In a servo motor's optical encoder, one piece holds the light source under the code disc and the circuit board above it, at up to 95 °C. Rearward from the bracket's face, the disc (39 mm across) lies from 4.5 to 5.5 mm on a 14 mm hub, and the board's detector, 5 mm square and 0.9 mm high, hangs 17.5 mm out at 0°, 0.3 to 1 mm above it; the LED opposite has a 4.7 mm can, 3.9 mm high, a 5.4 mm rim below the face and two 0.45 mm leads rising 2.54 mm apart, 23.2 mm out. The bracket offers a 19 mm centre hole, a 1.6 mm hole 15 mm below it, a recess 1.8 mm deep for the LED's rim and leads, and M2 threads on a 46 mm circle at 45°, 135° and 270°; the board has 1.6 mm holes 20.95 mm out at 225° and 330°, and 20,000 sets are built a year.

The gap between disc and detector should come from the part, not from a fitter. The wall is 7.1 mm high, which puts the detector at 7.1 - 0.9 - 5.5 = 0.7 mm above the disc. Glass-filled PBT keeps that height when warm, and moulding gives all the small features in one shot.

A pilot of 18.9 mm centres the carrier and a peg below it fixes its angle. The wall is 43.4 mm outside and 1.5 mm thick, so it clears the disc by 0.7 mm. The detector hangs close to it, so a notch 7 mm wide and 1.3 mm deep gives it room while the board is shifted.

The LED enters its socket from below up to its rim. A small column guides the leads through tapered holes to the board. Two pegs leave the board slight play for aligning, and three posts take the screws that clamp board and carrier together.

The model, in build123d:

```python
"""Encoder carrier."""

from math import cos, radians, sin, tan
from build123d import *

REAR_AT = 44
REAR_T = 4.5
COVER_AT = REAR_AT + REAR_T
PLASTIC_DRAFT = 1
CHAMFER = 0.3
CENTRE_HOLE_D = 19
ENCODER_AT = COVER_AT
DISC_AT = 53
DISC_T = 1
TRACK_R = 17.5
HUB_TOP = DISC_AT + DISC_T
OPTICAL_GAP, DETECTOR = 0.7, (5, 5, 0.9)  # the detector reads from 0.3 to 1, and to 0.2 off its place
ENCODER_BOARD_AT = HUB_TOP + OPTICAL_GAP + DETECTOR[2]
CARRIER_D, CARRIER_WALL, CARRIER_H = 43.4, 1.5, ENCODER_BOARD_AT - ENCODER_AT
CARRIER_PILOT_L, CARRIER_PILOT_PLAY, CARRIER_BORE = 1.3, 0.1, 16
DETECTOR_NOTCH_W, DETECTOR_NOTCH_DEPTH = 7, 1.3  # in the carrier's wall
CARRIER_PCD, CARRIER_ANGLES, CARRIER_POST_D = 46, (45, 135, 270), 5.2
CARRIER_CLEAR_D = 2.4
PEG_D = 1.4
PEG_L = 1.4
BOARD_PEG_L, BOARD_PEG_R, BOARD_PEG_ANGLES, CLOCK_PEG = 2.4, 20.95, (225, 330), (0, -15)
LED_D = 4.7
LED_SOCKET_H = 3.3
LED_LEAD_R = 23.2
LED_LEAD_PITCH = 2.54
GUIDE, GUIDE_HOLE_D = (3.6, 6, 4.6), (1.5, 1)  # a column of the carrier guides the leads up to the board
UP = (Align.CENTER, Align.CENTER, Align.MIN)
DOWN = (Align.CENTER, Align.CENTER, Align.MAX)


def polar(r, angle):
    return r * cos(radians(angle)), r * sin(radians(angle))


def lean(height, angle):
    """How far a drafted wall moves sideways over its height."""
    return height * tan(radians(angle))


CARRIER_HOLES = [polar(CARRIER_PCD / 2, angle) for angle in CARRIER_ANGLES]
BOARD_PEGS = [polar(BOARD_PEG_R, angle) for angle in BOARD_PEG_ANGLES]
LED_HOLES = [(LED_LEAD_R, side * LED_LEAD_PITCH / 2) for side in (-1, 1)]


def half_section(*points):
    """The half section of a round piece from its (radius, z) corners; a third number rounds that corner."""
    with BuildSketch(Plane.XZ) as section:
        Polygon(*[point[:2] for point in points], align=None)
        for r, z, radius in [point for point in points if len(point) == 3]:
            fillet(section.vertices().sort_by_distance((r, z, 0))[0], radius)
    return section.sketch


def at(z, points):
    return [Pos(x, y, z) for x, y in points]


outer, inner = CARRIER_D / 2, CARRIER_D / 2 - CARRIER_WALL
wall_lean, pilot_r = lean(CARRIER_H, 0.5), (CENTRE_HOLE_D - CARRIER_PILOT_PLAY) / 2
with BuildPart() as carrier:
    revolve(half_section(
        (CARRIER_BORE / 2, -CARRIER_PILOT_L), (pilot_r - CHAMFER, -CARRIER_PILOT_L), (pilot_r - 0.02, CHAMFER - CARRIER_PILOT_L), (pilot_r, 0),
        (outer + wall_lean, 0), (outer, CARRIER_H), (inner, CARRIER_H), (inner - wall_lean, CARRIER_WALL, 0.5),
        (CARRIER_BORE / 2 + 0.05, CARRIER_WALL),
    ), Axis.Z)
    # room for the detector and its solder, wherever the board is aligned
    with BuildSketch(Plane.XY.offset(CARRIER_H)):
        with Locations((inner, 0)):
            Rectangle(3 * CARRIER_WALL, DETECTOR_NOTCH_W)
    extrude(amount=-DETECTOR_NOTCH_DEPTH, taper=PLASTIC_DRAFT, mode=Mode.SUBTRACT)
    with Locations(CARRIER_HOLES):
        Cone(CARRIER_POST_D / 2 + wall_lean, CARRIER_POST_D / 2, CARRIER_H, align=UP)
        Cone(CARRIER_CLEAR_D / 2, CARRIER_CLEAR_D / 2 + wall_lean, CARRIER_H, align=UP, mode=Mode.SUBTRACT)
    # the LED's socket, which takes it from underneath up to its rim, and the guide for its leads
    with Locations((TRACK_R, 0)):
        Cone(LED_D / 2 + 1.3, LED_D / 2 + 1.2, LED_SOCKET_H, align=UP)
        Cone(LED_D / 2 + 0.06, LED_D / 2 + 0.02, LED_SOCKET_H, align=UP, mode=Mode.SUBTRACT)
    with BuildSketch():
        with Locations((LED_LEAD_R, 0)):
            Rectangle(*GUIDE[:2])
    extrude(amount=GUIDE[2], taper=PLASTIC_DRAFT)
    with Locations(LED_HOLES):
        Cone(GUIDE_HOLE_D[0] / 2, GUIDE_HOLE_D[1] / 2, GUIDE[2], align=UP, mode=Mode.SUBTRACT)
    with Locations(at(CARRIER_H, BOARD_PEGS)):
        Cone(PEG_D / 2, PEG_D / 2 - 0.15, BOARD_PEG_L, align=UP)
    with Locations(CLOCK_PEG):
        Cone(PEG_D / 2 - 0.05, PEG_D / 2, PEG_L, align=DOWN)

result = carrier.part
```
